A drone's spray boom has two wings that swing on upright bolts and are clamped by a hand-operated nut. When a wing is pushed round, its friction could carry the nut along and undo it. This part lies between them and must stay still. Positions are from the pivot bolt.

- Pivot: M6 bolt; the nut above has a round foot of 14 mm.
- Below: the wing's joint, 24 mm across with a flat top, which turns through 72 degrees.
- Fixed side: a flat at the same level as the wing's top, with an M3 bolt 35.1 mm from the pivot.
- Turning moment from the wing: up to 4 N m.
- Spray and washing; the nut is worked several times a day.
- 240 a year.

The fixed M3 bolt doesn't turn with the wing, and the flat round it is level with the wing's top. So the part can stay flat: a washer with a tail that reaches to that bolt. Laser-cut 304 sheet, 1.5 mm thick, needs no further forming and stands both the chemicals and the rubbing.

The round end is 20 mm across, wider than the nut's foot, with a 6.6 mm hole.

At 35.1 mm the 4 N m become 114 N on the M3 bolt. The tail bends most where it runs into the round, 24.5 mm from that bolt. At 9 mm wide it sees 114 x 24.5 / (1.5 x 9² / 6) = about 138 MPa, and 304 yields at about 210. A 6 mm tail would see about 300 MPa and bend. Fillets of 3 mm ease the two corners.

The model, in OpenSCAD:

```openscad
// Boom washer. The fixed side's M3 bolt holds its tail, so that the wing's turning joint can't undo the nut.

$fn = 96;

// clearance holes of metric screws
CLEAR_M3 = 3.4;
CLEAR_M6 = 6.6;
LEG_SPLAY = 6.5;
SKID_X = 201;
FOAM_D = 32;
SKID_Z = FOAM_D / 2;
BOOM_Z = 140;
BOOM_PIVOT = 222;
BOOM_WASHER_D = 20;
BOOM_WASHER_TAIL = 9;
BOOM_WASHER_T = 1.5;
BOOM_WASHER_FILLET = 3;

function leg_x(z) = SKID_X - (z - SKID_Z) * tan(LEG_SPLAY);

BRACE_X = leg_x(BOOM_Z);
ROOT_BOLT_X = BRACE_X - BOOM_PIVOT;

module outline() {
    offset(r = -BOOM_WASHER_FILLET) offset(delta = BOOM_WASHER_FILLET) {
        circle(d = BOOM_WASHER_D);
        hull() {
            circle(d = BOOM_WASHER_TAIL);
            translate([ROOT_BOLT_X, 0]) circle(d = BOOM_WASHER_TAIL);
        }
    }
}

module washer() {
    linear_extrude(BOOM_WASHER_T)
        difference() {
            outline();
            circle(d = CLEAR_M6);
            translate([ROOT_BOLT_X, 0]) circle(d = CLEAR_M3);
        }
}

washer();
```
